The left leg of a 600 mm fighting robot stands on a flat metal spar, 5 mm thick. This piece covers the outer side of the thigh and should look like faceted armour with a jutting knee.
- Datum: the hip point on the spar's middle plane, 48 mm from the robot's centre plane. u runs outward from the spar, f forward, w down it. The spar leans out 18°, in a plane turned 30° backward.
- Spar edges (f): −19 to 9 from its top at w 2 down to w 22, −18 to 16 at w 60, −14 to 22 from w 95 to 122.
- The inner cover meets this one at u = 0.
- Tapping screws, 2.9 mm, come through the spar at (f, w) = (−5, 76) and (5, 118). Their tips reach u = 10.5.
- The shin begins at w = 132.4; only forward of f = 15 may the knee overlap it, and only down to w = 141, where the shin's own knee plate begins.
- The pelvis fills the space within 36 mm of the centre plane below the hip, and within 50 mm beside it, from 3 mm under the hip point upward.
- It takes knocks from foam weapons. 150 a year.

This is a light shell with plates, spurs and inner posts facing several ways. A mould would need slides, and 150 a year won't pay for it. Powder-printed PA12 is tough and needs no supports; silver paint finishes it.

The body is lofted through seven sections and hollowed to walls of about 2 mm. The knee cap and front plate are solid where they stand proud, which puts material where knocks land.

Two 8 mm posts seat on the spar's outer face at u = 2.5 and run out to the skin, so the screws clamp against metal and the posts brace the wall. Their 2.3 mm pilots are 11 mm deep, past the screw tips. Elsewhere the shell stays 1 mm off the spar's face. At the spar's top, though, near w = 2, its front edge would touch a plain front wall, which leaves nothing for the print's tolerance. So that wall is cut back 0.5 mm inside, from w = 0 to 5 and out to u = 3.5; 1.7 mm of it remains there.

The edge stops 0.15 mm short of the middle plane, half of the seam. The upper inner corner is cut back to about 1 mm off the pelvis's outline.

The model, in build123d:

```python
"""Thigh outer left, where it stands on the robot: x runs to the robot's left, y backward, z up from the floor. The brief's hip point is at (48, 3, 332)."""

import math
from functools import cache
from build123d import *

X, Y, Z = Vector(1, 0, 0), Vector(0, 1, 0), Vector(0, 0, 1)
CUT = Mode.SUBTRACT
UPRIGHT = (Align.CENTER, Align.CENTER, Align.MIN)
LEFT = 1
WALL, GAP = 2, 0.4  # the printed covers' wall, and the play round the spar's foot and the ankle in the shin
CLEAR = {2: 2.4, 2.5: 2.9, 3: 3.4, 4: 4.5, 5: 5.5}  # ISO 273 medium
TAPPING_PILOT = 2.3
BOSS_D = 8
WELL_D = 6.4
WELL_FLOOR = 3
DRIVE_D = 42
DRIVE_LENGTH = 56
SHIELD_Z = -39.3
SHIELD_T = 3.6
PAD_H = 1.6
DRIVE_BOARD_T = 1.2
DRIVE_BOARD_Z = SHIELD_Z - SHIELD_T - PAD_H
SOCKET = (7.6, 12, 2.2)
PORT_Z = DRIVE_BOARD_Z - DRIVE_BOARD_T - SOCKET[2] / 2
GROOVE = (0.8, 0.5)
HIP_Z = 332
HIP_T = 12
HIP_POINT, LEG_TURN, LEG_SPLAY = (48, 3), 30, 18
THIGH = ((-11, 13, 8, 6, 2, -8, -12, 8), (-3, 21, 14, 10, 3, -14, -22, 12), (10, 25, 17, 13, 2, -18, -28, 15), (62, 27, 17, 25, 10, -14, -31, 15),
         (90, 25, 16, 33, 19, -7, -20, 14), (122, 22, 14, 42, 27, -6, -18, 13), (132, 19, 12, 37, 25, -8, -20, 12))
SHIN = ((132.4, 23, 17, 15, 9, -35, -43, 14), (160, 25, 18, 15, 8, -42, -52, 15), (178, 24, 19, 12, 6, -36, -46, 15), (200, 25, 19, 12, 5, -28, -38, 14),
        (222, 23, 17, 15, 7, -16, -26, 13), (252, 21, 15, 21, 14, -8, -16, 13), (274, 22, 16, 24, 16, -9, -17, 14))
KNEE_CAP = ((14, 42, 122), (12, 37, 131), (9, 31, 141), (14, 20, 139), (21, 27, 122), (18, 17, 128), (12, 16, 139))
THIGH_PLATE = ((12, 15.5, 11), (11.5, 29, 64), (15, 11, 11), (14, 23, 67), (12, 10, 11), (11, 24, 68))
THIGH_SPUR = ((13, 24, 50), (16, 22, 50), (12, 30, 66), (16, 27, 66), (13, 28, 74), (16, 25, 74), (13, 23, 66))
THIGH_LINES = (4.5, 8)
THIGH_RIBS, THIGH_RIB = ((30.5, 78), (32.5, 85)), (11, 3, 4)
HIP_CAP = ((18, -5, 3), 21, 8)
LEG_SCREWS = {"thigh": ((-5, 76), (5, 118)), "shin": ((-14, 180), (4, 230))}  # f, w
SPAR_T = 5
SPAR = ((22, -19, 9), (60, -18, 16), (95, -14, 22), (122, -14, 22), (140, -24, 10), (185, -30, 8), (222, -20, 11), (245, -10, 17), (286, -10, 17))  # w, rear, front
SPAR_RELIEF = ((8, 0), (9, 0), (10.15, 5), (8, 5))  # f, w: takes 0.5 off the front wall's inside, clear of the spar's top
ANKLE_TOP = 238
ANKLE_T = 12
ANKLE_HEEL = ((14, 0), (11.5, 13))
DECK_Z = 57


def polar(r, angle, z=0.0):
    return Vector(r * math.cos(math.radians(angle)), r * math.sin(math.radians(angle)), z)


def both(corners):
    """The corners of a left half, and those of the right."""
    return [*corners, *((-c[0], *c[1:]) for c in reversed(corners) if c[0])]


def turned(profile, mode=Mode.ADD, at=Plane.XY):
    """Revolves a profile of (diameter, z) about the plane's z axis."""
    with BuildSketch(Plane(at.origin, x_dir=at.x_dir, z_dir=-at.y_dir)) as section:
        with BuildLine():
            Polyline([(d / 2, z) for d, z in profile], close=True)
        make_face()
    revolve(section.sketch, Axis(at.origin, at.z_dir), mode=mode)


def peg(at, along, d, length, mode=Mode.ADD):
    with Locations(Plane(Vector(at), z_dir=along)):
        Cylinder(d / 2, length, align=UPRIGHT, mode=mode)


def block(low, high, mode=Mode.ADD):
    with Locations((Vector(low) + Vector(high)) / 2):
        Box(*(abs(b - a) for a, b in zip(low, high)), mode=mode)


def outline(corners, radius=0, grow=0):
    with BuildSketch() as shape:
        turn = sum(a[0] * b[1] - a[1] * b[0] for a, b in zip(corners, [*corners[1:], corners[0]]))
        Polygon(*(corners if turn > 0 else corners[::-1]), align=None)
        if grow:
            offset(amount=grow, kind=Kind.INTERSECTION)
        if radius:
            fillet(shape.vertices(), radius)
    return shape.sketch


def prism(shape, axis, start, end, mode=Mode.ADD):
    """Extrudes a sketch along X (drawn in y, z), Y (drawn in x, z) or Z (drawn in x, y)."""
    plane, way = {"X": (Plane.YZ, X), "Y": (Plane.XZ, Y), "Z": (Plane.XY, Z)}[axis]
    extrude(Pos(way * start) * (plane * shape), end - start, dir=way, mode=mode)


@cache
def faceted(corners, draft=0):
    """The body that the corners span; with a draft, its walls lean in from the lowest face."""
    with BuildPart() as body:
        ConvexPolyhedron(corners)
        if draft:
            rim = body.faces().sort_by(Axis.Z)[0]
            for edge in rim.edges():
                out = (edge % 0).cross(Z)
                out *= math.copysign(1, out.dot(edge.center() - rim.center()))
                split(bisect_by=Plane(edge.center(), z_dir=out + Z * math.tan(math.radians(draft))), keep=Keep.BOTTOM)
    return body.part


def whole(corners):
    return tuple(both(corners))


def other(corners):
    return tuple((-c[0], *c[1:]) for c in corners)


def screw_boss(at, along, length, depth):
    """A printed boss from a seating face inward, with the pilot hole of a tapping screw."""
    peg(at, along, BOSS_D, length)
    peg(at, along, TAPPING_PILOT, depth, CUT)


def screw_well(at, along, floor=WELL_FLOOR, depth=60, d=WELL_D):
    """From a seating face outward: the screw's hole, then the well for its head."""
    turned([(0, -1), (CLEAR[3], -1), (CLEAR[3], floor), (d, floor), (d, depth), (0, depth)], CUT, Plane(Vector(at), z_dir=along))


def leg_ways(side):
    """Level and outward, forward, square to the spar, and down the spar."""
    out, forward = polar(1, LEG_TURN), polar(1, LEG_TURN - 90)
    lean = math.radians(LEG_SPLAY)
    return [Vector(side * way.X, way.Y, way.Z) for way in (out, forward, out * math.cos(lean) + Z * math.sin(lean), out * math.sin(lean) - Z * math.cos(lean))]


def on_leg(u, f, w, side=LEFT):
    _, forward, square, down = leg_ways(side)
    return Vector(side * HIP_POINT[0], HIP_POINT[1], HIP_Z) + square * u + forward * f + down * w


LEG_PLANE = Plane(on_leg(0, 0, 0), x_dir=leg_ways(LEFT)[2], z_dir=leg_ways(LEFT)[3])
LEAN_COS, LEAN_SIN = math.cos(math.radians(LEG_SPLAY)), math.sin(math.radians(LEG_SPLAY))
SPAR_END = SPAR[-1][0]
ANKLE_F, ANKLE_WIDTH, ANKLE_W = (SPAR[-1][1] + SPAR[-1][2]) / 2, SPAR[-1][2] - SPAR[-1][1], (HIP_Z - DECK_Z + LEAN_SIN * SPAR_T / 2) / LEAN_COS


def ankle_plane(side):
    """Where the spar's outer face would meet the deck; x points outward, y up."""
    out = leg_ways(side)[0]
    return Plane(on_leg(SPAR_T / 2, ANKLE_F, ANKLE_W, side), x_dir=out, z_dir=out.cross(Z))


def on_ankle(w, u=0):
    return Vector(-LEAN_SIN, LEAN_COS) * (ANKLE_W - w) + Vector(LEAN_COS, LEAN_SIN) * u


def ankle_outline(grow=0):
    return outline([(0, 0), *ANKLE_HEEL, *(tuple(on_ankle(ANKLE_TOP, u))[:2] for u in (ANKLE_T, 0))], 0, grow)


HIP_TOP = HIP_Z + HIP_T


def leg_body(rows, wall=0):
    """The lofted leg between its rows, or the room in it."""
    sections = []
    for k, (w, half, face, front, side_front, side_rear, rear, back) in enumerate(rows):
        end = wall * ((k == 0) - (k == len(rows) - 1))
        corners = both([(face, front), (half, side_front), (half, side_rear), (back, rear)])
        sections.append(Pos(Z * (w + end)) * outline(corners, 0, -1.1 * wall))
    with BuildPart() as body:
        loft(sections, ruled=True)
    return body.part


def leg_half(rows, screws, inner):
    """Hollows the leg, keeps its inner or outer half, and adds the bosses that seat on the spar."""
    way = X * (-1 if inner else 1)
    add(leg_body(rows, WALL), mode=CUT)
    block((-15, -7, rows[0][0] - 1 if rows is SHIN else 0), (0, 7, rows[-1][0] + 1), CUT)  # way for a cable in the inner cover
    if rows is SHIN:
        block((-15, -DRIVE_D, rows[-1][0] - 14), (-2, 0, rows[-1][0] + 1), CUT)
        block((0, SPAR[-1][1] - GAP, ANKLE_TOP - GAP), (SPAR_T, SPAR[-1][2] + GAP, SPAR_END), CUT)
        extrude(LEG_PLANE.to_local_coords(ankle_plane(LEFT) * ankle_outline(GAP)), ANKLE_WIDTH / 2 + GAP, both=True, mode=CUT)
    prism(outline([*((front + 1, w) for w, _, front in SPAR), *((rear - 1, w) for w, rear, _ in SPAR[::-1])]), "X", -SPAR_T / 2 - 1, SPAR_T / 2 + 1, CUT)
    split(bisect_by=Plane(way * 0.15, z_dir=way), keep=Keep.TOP)
    for f, w in screws:
        at = Vector(0, f, w) + way * SPAR_T / 2
        above, below = [row for row in rows if row[0] <= w][-1], [row for row in rows if row[0] > w][0]
        half = above[1] + (below[1] - above[1]) * (w - above[0]) / (below[0] - above[0]) - 0.6
        if inner:
            peg(at, way, BOSS_D + 1.5, half - SPAR_T / 2 - 0.2)
            screw_well(at, way)
        else:
            screw_boss(at, way, half - SPAR_T / 2 - 0.2, 11)


def on_left_leg(part):
    with BuildPart() as placed:
        with Locations(LEG_PLANE):
            add(part)
    return placed.part


@cache
def thigh(inner):
    with BuildPart() as half:
        add([leg_body(THIGH), faceted(whole(KNEE_CAP)), faceted(whole(THIGH_PLATE)), faceted(THIGH_SPUR), faceted(other(THIGH_SPUR))])
        with Locations(*((0, f, w) for f, w in THIGH_RIBS)):
            Box(*THIGH_RIB)
        line = [(f + by, w) for by, ends in ((-GROOVE[1], THIGH_PLATE[:2]), (WALL, THIGH_PLATE[1::-1])) for _, f, w in ends]
        for u, in both([(u,) for u in THIGH_LINES]):
            prism(outline(line), "X", u - GROOVE[0] / 2, u + GROOVE[0] / 2, CUT)
        peg(HIP_CAP[0], X, *HIP_CAP[1:])
        leg_half(THIGH, LEG_SCREWS["thigh"], inner)
        prism(outline(SPAR_RELIEF), "X", 0, SPAR_T / 2 + 1, CUT)
    with BuildPart() as cover:
        add(on_left_leg(half.part))
        prism(outline([(0, 270), (35, 270), (37, HIP_Z - SPAR_T - 0.5), (50.5, HIP_Z - SPAR_T - 0.5), (51, 337), (46, 353), (0, 353)]), "Y", -DRIVE_LENGTH, DRIVE_LENGTH, CUT)  # room for the pelvis
        if inner:
            prism(outline([(0, HIP_Z - SPAR_T - 2), (HIP_POINT[0] + 8, HIP_Z - SPAR_T - 2), (HIP_POINT[0] + 8, HIP_TOP + 8), (0, HIP_TOP + 8)]), "Y", -8, DRIVE_D, CUT)  # passes the spar's top, which bends inward to the hip
            block((30, -6, HIP_Z + PORT_Z - 20), (42, 26, HIP_Z + PORT_Z + 6), CUT)  # way for the cable
    return cover.part


result = thigh(False)
```
